Rubber bands hold down the wing of our model aircraft, and they would cut into its foam. We need a guard for the trailing edge, one on each side, so 100 a year.

Datum: the upper corner of the edge, at the wing's middle. The foam is 2 mm thick, and the edge is straight here. A band with two strands, each 3.2 mm wide, crosses the edge about 36.5 mm out and turns down over it by about 90 degrees. It pulls with 10 N in all. The pilot hooks it on by hand and may drag it some 10 mm sideways. Tape over the wing's middle seam reaches 12.5 mm out and should stay uncovered.

The guard must stay on the foam, must hardly disturb the air or the wing's colours, and must weigh next to nothing.

The band turns a right angle over a soft corner, so the corner needs a hard skin that spreads the load. Clear PET film, 0.3 mm thick, does this without hiding the wing's colour. It is cut as a flat strip and folded warm into an L, which needs no mould.

The short leg covers the full 2 mm of the foam's edge. The long leg lies 14 mm forward on the upper face and gives the adhesive its area: 14 × 50 = 700 mm². The fold has a 0.6 mm outside radius, so the rubber runs over a rounded corner.

At 50 mm long it can start 14 mm from the middle, clear of the seam tape, and end 64 mm out. The band then has more than 20 mm of film on each side of its middle. The piece weighs about 0.3 g.

CAD program (build123d, mm):

```python
"""Trailing edge cap. Its origin is on the upper corner of the foam's edge, at the middle of the cap's length, 39 mm out from the wing's middle; y points aft, z up."""

from build123d import *

WING_T = 2
CAP_T = 0.3
CAP_TOP = 14
REAR_CAP_LENGTH = 50  # under the bands


def round_corner(sketch, x, y):
    return sketch.vertices().sort_by_distance((x, y, 0))[0]


length = REAR_CAP_LENGTH

with BuildPart() as part:
    with BuildSketch(Plane.YZ) as sketch:
        Polygon((-CAP_TOP, 0), (0, 0), (0, -WING_T), (CAP_T, -WING_T), (CAP_T, CAP_T), (-CAP_TOP, CAP_T), align=None)
        fillet(round_corner(sketch.sketch_local, CAP_T, CAP_T), 2 * CAP_T)
        fillet(round_corner(sketch.sketch_local, 0, 0), CAP_T)
    extrude(amount=length / 2, both=True)

result = part.part
```
